- Three upright bars prop the front of a delivery robot's top deck, which overhangs its corner posts there and carries a camera housing. They are seen through the window.
- Decks: facing sides 515 mm apart, each 5 mm thick.
- On the bar's axis the lower deck has an 8.3 mm hole, the upper one a 5.5 mm hole.
- Once the cabinet is on the robot, nobody can reach the underside of the lower deck, and the bars go in after that.
- Someone leaning on the front may put 150 N on one bar.
- 75 a year.

With no access from below, the foot can't have a screw. It gets a turned pilot instead, 8 mm across and 4.5 mm long, which drops into the 8.3 mm hole and ends half a millimetre short of the deck's underside. The shoulder above it carries the load. The head is tapped M5, 16 mm deep, and one screw through the top deck holds the bar.

Drawn 6061 bar of 12 mm needs turning only at its ends and is straight and clean enough to be seen. As a strut of 515 mm pinned at both ends it buckles at π² × 69,000 × 1,018 / 515² = 2,600 N, far above 150 N. The diameter comes from the ends: it leaves a 2 mm shoulder round the pilot and 3.5 mm of wall round the thread.

CAD program (build123d, mm):

```python
"""Rack bar."""

from build123d import *

UP = (0, 0, 1)
DOWN = (0, 0, -1)
ON = (Align.CENTER, Align.CENTER, Align.MIN)
LOAD_Z = 520
TOP_Z = 1040
DECK_T = 5
LOAD_TOP = LOAD_Z + DECK_T
THREAD_DEPTH = 16
RACK_D = 12
RACK_PILOT_D = 8
PILOT_L = 4.5


def rod(d, start, way, length):
    return Solid.make_cylinder(d / 2, length, Plane(start, z_dir=way))


def tapped(d, start, way, depth):
    """A blind tapped hole: the thread, three pitches of core hole beyond it, and the drill's point."""
    core, pitch = {4: (3.3, 0.7), 5: (4.2, 0.8), 6: (5, 1)}[d]
    drilled = depth + 3 * pitch
    return rod(d, start, way, depth).fuse(rod(core, start, way, drilled), Solid.make_cone(core / 2, 0, 0.3 * core, Plane(start, z_dir=way).offset(drilled))).clean()


steps = [(RACK_PILOT_D, PILOT_L), (RACK_D, TOP_Z - LOAD_TOP)]
thread = 5
depths = (0, THREAD_DEPTH)

length = sum(run for _, run in steps)
with BuildPart() as shaft:
    z = 0
    for d, run in steps:
        with Locations((0, 0, z)):
            Cylinder(d / 2, run, align=ON)
        z += run
    chamfer([shaft.edges().filter_by(GeomType.CIRCLE).sort_by(Axis.Z)[k] for k in (0, -1)], 0.5)
    if thread:
        add([tapped(thread, (0, 0, z), way, depth) for z, way, depth in zip((0, length), (UP, DOWN), depths) if depth], mode=Mode.SUBTRACT)

result = shaft.part
```
